Please design the rod that joins a burette's carriage to its piston. It pushes with 90 N when dosing and pulls with 70 N when filling, over 54 mm between hard stops.

Heights are from the carriage's top face, with the carriage at its lower stop. The carriage is 12 mm thick and has a 4.5 mm hole on the rod's axis; an M4 x 20 screw comes up through it. The piston's steel core is 14 mm across, with an M4 thread 7.1 mm deep in its foot. That foot must be at 79 mm, level with the foot of the glass cylinder. At the upper stop the piston's crown then has 1 mm left below the glass.

On the way the rod slides through an 8.5 mm hole and a rubber lip seal, 8 x 14 x 4 mm. The seal is already in its housing when that is lowered over the rod. The air is often damp, and a little methanol with iodine may weep on to the rod. Quantity: 1,000 a year.

The lip seal runs on this rod, so it is 8 mm across and plain over its whole stroke. I turn it from stainless 303, which cuts cleanly and doesn't rust in damp air. How it stands the iodine is to be tested.

From carriage to piston shoulder it is 79 mm. A rod more than 1 mm longer would drive the piston into the glass at the upper stop.

The top ends in an M4 stud, 6 mm long. The core's thread is 7.1 mm deep, so the core seats on the rod's shoulder and not on the stud's tip. A relief 3 mm across and 1.2 mm long lets the thread run out before the shoulder. It is the weakest section: 70 N over 7.1 mm² is 10 MPa.

The shoulder's edge tapers from 8 to 7.2 mm over 1 mm, so that the seal's lip slides on without being cut.

The lower end is tapped M4, 10 mm deep. The screw reaches 20 - 12 = 8 mm into it and can't bottom.

CAD program (CadQuery, mm):

```python
"""Push rod."""

import cadquery as cq

ROD_L = 79
ROD_STUD = 6
ROD_TAP = 10

PUSH_ROD = [(3.7, 0), (4, 0.3), (4, ROD_L - 1), (3.6, ROD_L), (1.5, ROD_L), (1.5, ROD_L + 1.2), (2, ROD_L + 1.2), (2, ROD_L + ROD_STUD - 0.4), (1.6, ROD_L + ROD_STUD)]

# A round body from the (r, z) corners of its skin, bottom to top
push_rod = (
    cq.Workplane("XZ")
    .polyline([(0, 0)] + PUSH_ROD + [(0, ROD_L + ROD_STUD)])
    .close()
    .revolve(360, (0, 0), (0, 1))
)

# A blind tapped hole, with a flat floor
push_rod = (
    push_rod
    .faces("<Z").workplane(origin=(0, 0, 0)).hole(3.3, ROD_TAP + 2)
    .faces("<Z").workplane(origin=(0, 0, 0)).hole(4, ROD_TAP)
)

result = push_rod
```
